- Holds a motor and gears that turn a toy's drive wheel and a crank axle; 200,000 a year.
- Datum: crank axle = z; y points up; chassis floor at y = -4.9.
- 2 mm steel axles at (0, 0), running right through the case, and at (-11.7, 0), starting at z = 3.2. Fixed 1 mm gear pins at (-3.66, 5.42) and (-5.85, 0).
- Motor, 6 mm across, at (2.49, 5.42), front face at z = 1.9, body toward -z.
- Gears: first pin 10.2 mm across, z 3.4 to 4.6; second pin 9.3, z 4.95 to 6.45; both axles 9.3, z 7.3 to 9.0.
- A lid at z = 9.2 bears the axles' other ends and must line up unaided.
- Chassis posts for 1.4 mm screws: tops at y = -0.6, x = -10.5 and -5, z = -1.5.
- An impeller of 13 mm radius turns about x = -30, z = 0, parallel to y.
- Wheel torque up to 16 mN m. Moulds open along z.

Acetal runs well on steel, so the moulded case is its own bearing: the axle bores are 2.06 mm, for 0.06 of play. Walls are about 1 mm.

Two neighbours press on the shape. The lowest gear teeth reach y = -4.67, only 0.2 mm above the chassis floor, so no wall fits between; the case is open there and the chassis closes it. Toward the impeller the case is shallow and begins at z = 5.8, which leaves 0.6 mm to the blades.

The motor is pressed into a sleeve 7 mm long that grips it hardest over the first 3 mm, at 5.92 mm, and then widens to 5.99 mm at its lead-in. Two 1.2 mm dowels stand on the rim to place the lid. The foot's screw slots are open toward -z, so the mould forms them in its straight pull without a slide.

One stretch of wall leans against the rest. Under the shallow part, from z = 1.9 to 5.8, only the mould half that leaves toward -z can shape the outside of the deep wall. With the lean of the other outside walls it would widen that way by 0.05 mm and catch. So it leans 0.7 degrees the other way and narrows by 0.05 mm from z = 5.8 to 1.9; the wall there is 1.08 mm thick. Where this stretch ends, near x = -9.9, the mould's halves shut on each other at 3 degrees.

The model, in build123d:

```python
"""Gearbox case, built on the crank axle as z.

AXLE_Y, AXLE_Z, FLOOR_Z, FLOOR_TOP, FOOT_POSTS and FOOT_Z are places in the toy's own frame:
its x is z here, its y is x here plus 30, and its z is y here plus 7.
"""

import math
from build123d import *

DRAFT = 0.7  # degrees, on all moulded walls
SHUT_OFF = 3  # degrees, where the mould's halves shut on each other
WALL = 1  # mm, wall thickness
FIRM_PRESS = 0.08
PIN_PRESS = 0.01  # on gear pins, which case and lid shut in
AXLE_Y = 30
AXLE_Z = 7
AXLE_D = 2
AXLE_RUN = 0.06
MODULE = 0.3
PINION_TEETH, FIRST_TEETH, SECOND_TEETH, OUTPUT_TEETH = 8, (33, 9), (30, 9), 30
GEAR_WAYS = (180, 68, 0)  # from the axle to the second gear, on to the first, on to the motor
WHEEL_AT = (-MODULE * (OUTPUT_TEETH + SECOND_TEETH[1]), 0)  # the second gear stands between two output gears: the cranks' and the wheel's
CASE_Z, LID_Z = 1.9, 9.2
GATE_ROOM = 0.5  # between the gears' gated sides and the case's floors
FIRST_Z, SECOND_Z, OUTPUT_Z = CASE_Z + WALL + GATE_ROOM, 4.95, 7.3
GEAR_PIN, GEAR_PIN_Z = (1, 8), 1.75
LID_SCREWS, LID_DOWELS, DOWEL_D = [(4.2, 9.4), (-10, 8.8)], [(5.2, -3.5), (-13, 6.2)], 1.2
DRIVE_MOTOR, MOTOR_SEAT = dict(d=6, long=12, shaft=0.8, out=2.8, nose=2.2), 3
FLOOR_Z = 1.1
FLOOR_TOP = FLOOR_Z + WALL
FOOT_POSTS, FOOT_Z, FOOT_T = [(-1.5, 19.5), (-1.5, 25)], 6.4, 1.2
SMALL_SCREW = (1.4, 1.1, 1.6)


def polar(radius, angle, origin=(0, 0)):
    return (origin[0] + radius * math.cos(math.radians(angle)), origin[1] + radius * math.sin(math.radians(angle)))


def lean(height, draft=DRAFT):
    """How far a drafted wall leans over a height."""
    return abs(height) * math.tan(math.radians(draft))


def post(at, root, tip, d, draft=DRAFT):
    """A round post or core pin along z, d across at its tip and wider toward its root."""
    plane = Plane((*at, root), z_dir=(0, 0, tip - root))
    if not draft:
        return Solid.make_cylinder(d / 2, abs(tip - root), plane)
    return Solid.make_cone(d / 2 + lean(tip - root, draft), d / 2, abs(tip - root), plane)


def rib(xs, ys, root, tip, draft=DRAFT):
    """A block along z that spans xs and ys at its tip and is wider toward its root."""
    (x0, x1), (y0, y1) = sorted(xs), sorted(ys)
    wide, deep, e, way = x1 - x0, y1 - y0, lean(tip - root, draft), math.copysign(1, tip - root)
    corner = Plane((x0 - e, y1 + e if way > 0 else y0 - e, root), x_dir=(1, 0, 0), z_dir=(0, -way, 0))
    return Solid.make_wedge(wide + 2 * e, abs(tip - root), deep + 2 * e, e, e, wide + e, deep + e, corner)


def block(xs, ys, zs):
    low, high = zip(*map(sorted, (xs, ys, zs)))
    return Solid.make_box(*(b - a for a, b in zip(low, high)), Plane(low))


def turned(*profile, at=(0, 0)):
    """A solid of revolution about z from its corners (radius, z)."""
    face = Face(Wire.make_polygon([(at[0] + r, at[1], z) for r, z in profile]))
    return Solid.revolve(face, 360, Axis((*at, 0), (0, 0, 1)))


def belt(circles, z=0):
    """The face inside a belt round circles (x, y, radius), listed anticlockwise."""
    pairs = list(zip(circles, circles[1:] + circles[:1]))
    normals = [math.degrees(math.atan2(b[1] - a[1], b[0] - a[0]) - math.acos((a[2] - b[2]) / math.dist(a[:2], b[:2]))) for a, b in pairs]
    on = lambda circle, angle: (*polar(circle[2], angle, circle), z)
    edges = []
    for (a, b), leaves, arrives in zip(pairs, normals, normals[-1:] + normals):
        edges.append(Edge.make_three_point_arc(on(a, arrives), on(a, arrives + (leaves - arrives) % 360 / 2), on(a, leaves)))
        edges.append(Edge.make_line(on(a, leaves), on(b, leaves)))
    return Face(Wire(edges))


def lead_in(at, mouth, way, d, size=0.2):
    """The chamfer at the mouth of a bore along z; way points into the bore."""
    return turned((0, mouth), (d / 2 + size, mouth), (d / 2 - 0.1, mouth + way * (size + 0.1)), (0, mouth + way * (size + 0.1)), at=at)


def motor_bore(at, floor, mouth, motor, press):
    """A sleeve's bore: it grips the can at its floor, and widens toward a lead-in at its mouth."""
    r, way = (motor["d"] - press) / 2, math.copysign(1, mouth - floor)
    seat, lead = floor + way * MOTOR_SEAT, mouth - way * 0.3
    return turned((0, floor), (r, floor), (r, seat), (r + lean(lead - seat, 0.55), lead), (r + 0.3, mouth), (0, mouth), at=at)


SECOND_AT = polar(MODULE * (OUTPUT_TEETH + SECOND_TEETH[1]) / 2, GEAR_WAYS[0])
FIRST_AT = polar(MODULE * (SECOND_TEETH[0] + FIRST_TEETH[1]) / 2, GEAR_WAYS[1], SECOND_AT)
MOTOR_AT = polar(MODULE * (FIRST_TEETH[0] + PINION_TEETH) / 2, GEAR_WAYS[2], FIRST_AT)
CASE_FLOOR = FLOOR_TOP + 0.1 - AXLE_Z
CASE_NOSE, NOSE_Z = MODULE * OUTPUT_TEETH / 2 + 1.5, OUTPUT_Z - GATE_ROOM - WALL  # round the wheel's gear it is shallow, to clear the impeller
CASE_TOP = [(*LID_DOWELS[0], 1.3), (*MOTOR_AT, 4.1), (*LID_SCREWS[0], 1.7), (*FIRST_AT, 6.5), (*LID_SCREWS[1], 1.7)]
CASE_OUTLINE = [*CASE_TOP, (WHEEL_AT[0], 0, 3), (WHEEL_AT[0] + 0.5, LID_DOWELS[0][1], 1.3)]
LID_OUTLINE = [*CASE_TOP, (*LID_DOWELS[1], 1.3), (*WHEEL_AT, CASE_NOSE)]
NOSE_OUTLINE = [(x, y, r - lean(NOSE_Z - CASE_Z) + 0.02) for x, y, r in LID_OUTLINE]


def case_nose():
    """The shallow part of the case, as a solid body."""
    return Solid.extrude_taper(belt(NOSE_OUTLINE, NOSE_Z), (0, 0, LID_Z - NOSE_Z), DRAFT) & rib((-30, LID_SCREWS[1][0]), (CASE_FLOOR + lean(12), 30), 0, 12)


def under_nose():
    """The room round the deep wall under the shallow part; the mould half that fills it leaves toward -z, so the wall narrows that way."""
    outline = [(x, y, r - lean(NOSE_Z - CASE_Z) - 0.01) for x, y, r in CASE_OUTLINE]
    wall = Solid.extrude_taper(belt(outline, NOSE_Z), (0, 0, CASE_Z - NOSE_Z), DRAFT)
    return rib((-30, LID_SCREWS[1][0] + 0.1), (-30, 30), CASE_Z, NOSE_Z, SHUT_OFF) - wall


inside, bore = CASE_Z + WALL, DRIVE_MOTOR["d"]
hollow = lambda circles: belt([(x, y, r - WALL - 0.1) for x, y, r in circles], LID_Z)
with BuildPart() as case:
    extrude(belt(CASE_OUTLINE, CASE_Z), LID_Z - CASE_Z, dir=(0, 0, 1), taper=DRAFT)
    add(case_nose())
    add(under_nose(), mode=Mode.SUBTRACT)
    extrude(hollow(CASE_OUTLINE), LID_Z - inside, dir=(0, 0, -1), taper=DRAFT, mode=Mode.SUBTRACT)
    extrude(hollow(LID_OUTLINE), LID_Z - NOSE_Z - WALL, dir=(0, 0, -1), taper=DRAFT, mode=Mode.SUBTRACT)
    add(rib((SECOND_AT[0] - 3.3, 3.2), (CASE_FLOOR - 1, CASE_FLOOR + 2), LID_Z, inside), mode=Mode.SUBTRACT)  # the chassis closes it under the gears
    add(block((WHEEL_AT[0] - 2.4, 0), (CASE_FLOOR - 1, CASE_FLOOR + 2), (NOSE_Z + WALL, LID_Z)), mode=Mode.SUBTRACT)
    for at in LID_SCREWS:
        add(post(at, inside, LID_Z, 3.05))
        add(post(at, LID_Z, inside + 1.5, SMALL_SCREW[1] - 0.05), mode=Mode.SUBTRACT)
    for at, root in zip(LID_DOWELS, (inside, NOSE_Z + WALL)):  # dowels locate the lid, and with it the axles
        add(post(at, root, LID_Z, 2.2))
        add(turned((0, LID_Z), (DOWEL_D / 2, LID_Z), (DOWEL_D / 2, LID_Z + WALL - 0.3), (DOWEL_D / 2 - 0.2, LID_Z + WALL - 0.1), (0, LID_Z + WALL - 0.1), at=at))
    # foot, slotted for two screws
    low, thinning = FOOT_Z - AXLE_Z, lean(1.8)
    add(rib((FOOT_POSTS[0][1] - AXLE_Y - 1.9, FOOT_POSTS[1][1] - AXLE_Y + 2), (low + thinning, low + FOOT_T - thinning), CASE_Z, FOOT_POSTS[0][0] - 1.8))
    with BuildSketch(Plane.XZ):
        with Locations(*[(y - AXLE_Y, x - 1.5) for x, y in FOOT_POSTS]):
            SlotCenterToCenter(3, SMALL_SCREW[2], rotation=90)
    extrude(amount=2, both=True, mode=Mode.SUBTRACT)
    # motor sleeve
    add(post(MOTOR_AT, CASE_Z, CASE_Z - 7, bore + 2 * WALL))
    add(motor_bore(MOTOR_AT, CASE_Z, CASE_Z - 7, DRIVE_MOTOR, FIRM_PRESS), mode=Mode.SUBTRACT)
    add(post(MOTOR_AT, CASE_Z, inside, DRIVE_MOTOR["nose"] + 0.1, 0), mode=Mode.SUBTRACT)
    # bearings of the two axles, and seats of the gear pins
    add(post((0, 0), CASE_Z, CASE_Z - 1.6, 3.7))
    add(post((0, 0), inside, 0, AXLE_D + AXLE_RUN, 0), mode=Mode.SUBTRACT)
    add(lead_in((0, 0), inside, -1, AXLE_D + AXLE_RUN), mode=Mode.SUBTRACT)
    add(post(WHEEL_AT, inside, SECOND_Z - 0.2, 4.2))
    add(post(WHEEL_AT, SECOND_Z, inside, AXLE_D + AXLE_RUN, 0), mode=Mode.SUBTRACT)
    add(lead_in(WHEEL_AT, SECOND_Z - 0.2, -1, AXLE_D + AXLE_RUN), mode=Mode.SUBTRACT)
    add(post(FIRST_AT, inside, FIRST_Z - 0.1, 2.6, 0))
    add(post(SECOND_AT, inside, SECOND_Z - 0.1, 3.6) - post(FIRST_AT, inside, SECOND_Z, 12.9, 0))  # crescent under the second gear
    for at in (FIRST_AT, SECOND_AT):
        add(post(at, CASE_Z, GEAR_PIN_Z - WALL, 2.6))
        add(post(at, FIRST_Z, GEAR_PIN_Z, GEAR_PIN[0] - PIN_PRESS, 0), mode=Mode.SUBTRACT)

result = case.part
```
